- Upright shaft that carries the rotary feed of a gear shaper from a worm wheel up to a reverser.
- Datum: height of the crank shaft's axis; heights in mm.
- Four plain bushes, 25 mm bore: −71 to −46.1, 26.1 to 51, 463 to 487.9 and 612.1 to 637. The shaft is lowered through them from above.
- Worm wheel, 25 mm bore, between −46 and 26. It drives the shaft and holds its height.
- Reverser, centred at 550: two loose gears of 25 mm bore, and between them a dog sleeve that slides 7.5 mm up or down. The sleeve's 6 mm pin crosses the shaft, which must drive it and stop it at both ends.
- About 45 N m, estimated and to be tested, at up to 22 rev/min. Cutter and table drives part only after this shaft.
- 40 a year.

The shaft has to drop through four equal bushes, two gears, a sleeve and a wheel, so it has one diameter throughout, 24.96 mm. Any collar below its top end would stop it at the first bush. That lets me start from bright bar of C45, cut to 698 mm and ground, with nothing to turn but the chamfers. Its ends lie 5 mm inside the outer ends of the end bushes.

A slot through the shaft at 550 mm drives the sleeve's pin. It is 6.04 mm wide, with 15 mm between the centres of its round ends, so these stop the sleeve at 7.5 mm each way. A 6 mm cross hole at −30 mm takes the worm wheel's pin.

Over the 580 mm from pin to slot the shaft twists by 45,000 × 580/(80,000 × π/32 × 24.96⁴) = 0.009 rad, about half a degree. That does no harm to the tooth spacing: cutter and table are both driven from beyond this shaft, so both lag together.

The model, in OpenSCAD:

```openscad
// Feed upright, along z. The crank shaft's axis, from which the brief counts heights, is at z = MAIN_Z = 1200.

$fn = 96;

PLAY = 0.04;
PIN_FIT = 0.02;
PIN_D = 6;
PIVOT_Z = 1750;
MAIN_Z = 1200;
TRAIN_D = 25;
BUSH_FLANGE = 4;
MITRE_BACK = 62;
MITRE_WALL = MITRE_BACK + BUSH_FLANGE;
DOG_SHIFT = 7.5;
FEED_LUGS = [1150, 1230];
FEED_WHEEL_PIN = -30;
FEED_JOURNAL = 16;

// A turned shaft along z; both ends have a lead-in.
module train_shaft(span, lead = 1) {
    r = (TRAIN_D - PLAY) / 2;
    rotate_extrude()
        polygon([
            [0, span[0]],
            [r - lead, span[0]],
            [r, span[0] + lead],
            [r, span[1] - lead],
            [r - lead, span[1]],
            [0, span[1]]
        ]);
}

// Reamed pin hole through the shaft, along y.
module cross_hole(z) {
    translate([0, 0, z])
        rotate([90, 0, 0])
            cylinder(d = PIN_D - PIN_FIT, h = 120, center = true);
}

// The dog sleeve's pin drives through this slot, whose ends stop it.
module sleeve_slot(z) {
    hull()
        for (shift = [-DOG_SHIFT, DOG_SHIFT])
            translate([0, 0, z + shift])
                rotate([90, 0, 0])
                    cylinder(d = PIN_D + PLAY, h = 2 * TRAIN_D, center = true);
}

module feed_upright() {
    difference() {
        train_shaft([FEED_LUGS[0] - FEED_JOURNAL, PIVOT_Z + MITRE_WALL + FEED_JOURNAL]);
        cross_hole(MAIN_Z + FEED_WHEEL_PIN);
        sleeve_slot(PIVOT_Z);
    }
}

feed_upright();
```
